A touchscreen needs a surround that fits flush in an instrument's front and keeps wiped-on ethanol out. Take the centre of the front surface as datum, depths in mm behind it.

The cover has a rebate 253.6 × 159.6, corner radius 16.8, 2.5 deep; inside it an opening of 245 × 151 goes through, widened by 8.8 mm holes round (±122, ±45). The screen is 235 × 143 × 6 with an active area of 223 × 125.5, both centred. A 3 mm foam gasket lies between surround and screen and works at 2 mm. Two clamps press on the screen's back, 10.5 deep, and are held by M3 screws at (±122, ±45), also at 10.5. The surround must keep the screen from shifting sideways. Fingers tap and slide across its inner edge. 500 a year.

I mould it in ABS V0 in a plain two-part tool, with everything drawn along one axis. The plate is 252 × 158 × 2.5 mm with 16 mm corners, which fills the rebate's depth and leaves a 0.8 mm seam for silicone. The window equals the active area, and a 2 mm bevel lets a finger reach the edge of the picture.

Four bosses at (±122, ±45) reach back 8 mm, to the plane of the screen's back. The clamps therefore stop on them, and along the clamped short sides the gasket ends at 2 mm whatever the screw torque. The long sides span 244 mm between bosses and are too limp to squeeze the foam by themselves. The silicone in the seam must hold them, so they are kept pressed flush with the cover until it has cured. The bosses are 7 mm at the tip and 7.3 mm at the root for draft, and cored. Each takes an M3 insert, 5 mm deep, melted in.

Four ribs, 1.5 mm thick, stand 0.4 mm off the screen's edges. They are 4.5 mm high: 2 mm passes the gasket and 2.5 mm holds the screen.

CAD program (CadQuery, mm):

```python
"""Bezel."""

import math

import cadquery as cq

BEZEL_W = 252
BEZEL_H = 158
BEZEL_R = 16
BEZEL_T = 2.5
PLAY = 0.4
VIEW_W, VIEW_H, BEVEL = 223, 125.5, 2
LCD_W, LCD_H, LCD_T, LCD_BOX = 235, 143, 6, (150, 90, 12)
GASKET_FITTED = 2
LCD_BACK = BEZEL_T + GASKET_FITTED + LCD_T
PEG_X, PEG_Y, PEG_D, RIB_T = 122, 45, 7, 1.5  # bosses behind the bezel
PEGS = [(i * PEG_X, j * PEG_Y) for i in (-1, 1) for j in (-1, 1)]


def cones(r1, r2):
    """A cone at each peg, from the back of the screen to the bezel."""
    cone = cq.Solid.makeCone(r1, r2, LCD_BACK - BEZEL_T)
    return (
        cq.Workplane("XY", origin=(0, 0, -LCD_BACK))
        .pushPoints(PEGS)
        .eachpoint(lambda loc: cone.moved(loc))
    )


def rib(x, y, width, height):
    """A rib behind the bezel, with 1 degree of draft."""
    depth = 3 * RIB_T
    draft = 2 * depth * math.tan(math.radians(1))
    return (
        cq.Workplane("XY", origin=(x, y, -BEZEL_T))
        .rect(width, height)
        .workplane(offset=-depth)
        .rect(width - draft, height - draft)
        .loft()
    )


bezel = (
    cq.Workplane("XY", origin=(0, 0, -BEZEL_T))
    .box(BEZEL_W, BEZEL_H, BEZEL_T, centered=(True, True, False))
    .edges("|Z")
    .fillet(BEZEL_R)
    .faces(">Z")
    .edges()
    .fillet(0.5)
    .cut(cq.Workplane("XY").box(VIEW_W, VIEW_H, 3 * BEZEL_T))
)
bezel = bezel.edges(
    cq.selectors.BoxSelector(
        (-VIEW_W / 2 - 1, -VIEW_H / 2 - 1, -0.1),
        (VIEW_W / 2 + 1, VIEW_H / 2 + 1, 0.1),
    )
).chamfer(BEVEL)

bezel = bezel.union(cones(PEG_D / 2, PEG_D / 2 + 0.15)).cut(cones(1.8, 1.6))

# seats of the M3 inserts
seats = (
    cq.Workplane("XY", origin=(0, 0, -LCD_BACK))
    .pushPoints(PEGS)
    .circle(2)
    .extrude(5)
)
bezel = bezel.cut(seats)

# ribs that locate the screen
rib_x = (LCD_W + RIB_T + 2 * PLAY) / 2
rib_y = (LCD_H + RIB_T + 2 * PLAY) / 2
for side in (-1, 1):
    bezel = bezel.union(rib(0, side * rib_y, LCD_BOX[0], RIB_T))
    bezel = bezel.union(rib(side * rib_x, 0, RIB_T, PEG_Y))

result = bezel
```
